Two laser distance sensors watch the wall for a print unit that scans up and down at 0.6 m/s, and they need a common mount on the unit's side. Heights count from the middle of the nozzles. The sensors must be centred 94 mm above and 94 mm below, so that one always looks ahead. Each is 45 mm high, 45 mm long and 20 mm thick, weighs 75 g, and is held by two M3 screws through its thickness, 32 mm apart in height. The unit's cover is 2 mm sheet; it ends 46.5 mm above the nozzles' middle and offers M4 screws from inside at -48.5 and +26.5 mm. Nothing may stand out more than 30 mm from it. 200 machines a year use one each.

The upper sensor sits above the cover's edge, so the mount must stand up past it unsupported and still keep its aim. A plain 20 mm square bar of 6061-T6, 233 mm long, is stiff enough for 75 g and needs little work.

Both ends are milled down to 6 mm over 45 mm, the height of a sensor. The 20 mm sensor then stands 26 mm out from the cover, within the 30 mm; on the full bar it would be 40 mm. The step's shoulder also sets each sensor's height.

M3 threads go through the 6 mm ends. Two M4 screws from inside the cover enter the full-thickness middle, 75 mm apart, where blind threads have depth to spare. The bar is sawn from stock, so only steps and threads are machined.

CAD program (FreeCAD, mm):

```python
"""Sensor bar. z is up, and its zero lies 21.5 above the middle of the nozzles; the cover's outer face is at y = -130."""

import FreeCAD as App
import Part
from FreeCAD import Vector

PY = Vector(0, 1, 0)
NY = Vector(0, -1, 0)
PITCH = {2.5: 0.45, 3: 0.5, 4: 0.7, 5: 0.8, 6: 1, 8: 1.25, 10: 1.5}
TAP_DRILL = {2.5: 2.05, 3: 2.5, 4: 3.3, 5: 4.2, 6: 5, 8: 6.8, 10: 8.5}
UNIT_Y = (-130, -50)
COVER_T = 2
INSIDE_Y = UNIT_Y[0] + COVER_T
BAR_X, BAR_W, BAR_LAP, BAR_ENDS, LASER = (368, 388), 20, 6, (-138, 95), (45, 20, 45)


def block(x, y, z):
    """A box between three spans."""
    return Part.makeBox(x[1] - x[0], y[1] - y[0], z[1] - z[0], Vector(x[0], y[0], z[0]))


def tap(d, length, way, heads, grip, through=0):
    """Tapped holes: through a wall, or blind with two spare pitches and the tap drill three beyond.

    grip: what the screws clamp; through: the tapped wall, if the hole passes it.
    """
    thread = through or length - grip + 2 * PITCH[d]
    holes = []
    for head in heads:
        start = head + way * grip
        holes.append(Part.makeCylinder(d / 2, thread, start, way))
        if not through:
            holes.append(Part.makeCylinder(TAP_DRILL[d] / 2, thread + 3 * PITCH[d], start, way))
    return holes


LASER_AT = [Vector(BAR_X[1] + 2 - LASER[0] / 2, UNIT_Y[0] - BAR_LAP, z) for z in (BAR_ENDS[0] + LASER[2] / 2, BAR_ENDS[1] - LASER[2] / 2)]
BAR_SCREWS = dict(d=4, length=10, way=NY, heads=[Vector(sum(BAR_X) / 2, INSIDE_Y, z) for z in (-70, 5)], grip=COVER_T)
LASER_SCREWS = dict(d=3, length=25, way=PY, heads=[at + Vector(LASER[0] / 2 - 12, -LASER[1], z) for at in LASER_AT for z in (-16, 16)],
                    grip=LASER[1], through=BAR_LAP)

y = UNIT_Y[0]
bar = block(BAR_X, (y - BAR_LAP, y), BAR_ENDS)
bar = bar.fuse(block(BAR_X, (y - BAR_W, y), (BAR_ENDS[0] + LASER[2], BAR_ENDS[1] - LASER[2]))).removeSplitter()
for hole in tap(**BAR_SCREWS) + tap(**LASER_SCREWS):
    bar = bar.cut(hole)

result = bar.removeSplitter()
Part.show(result)
```
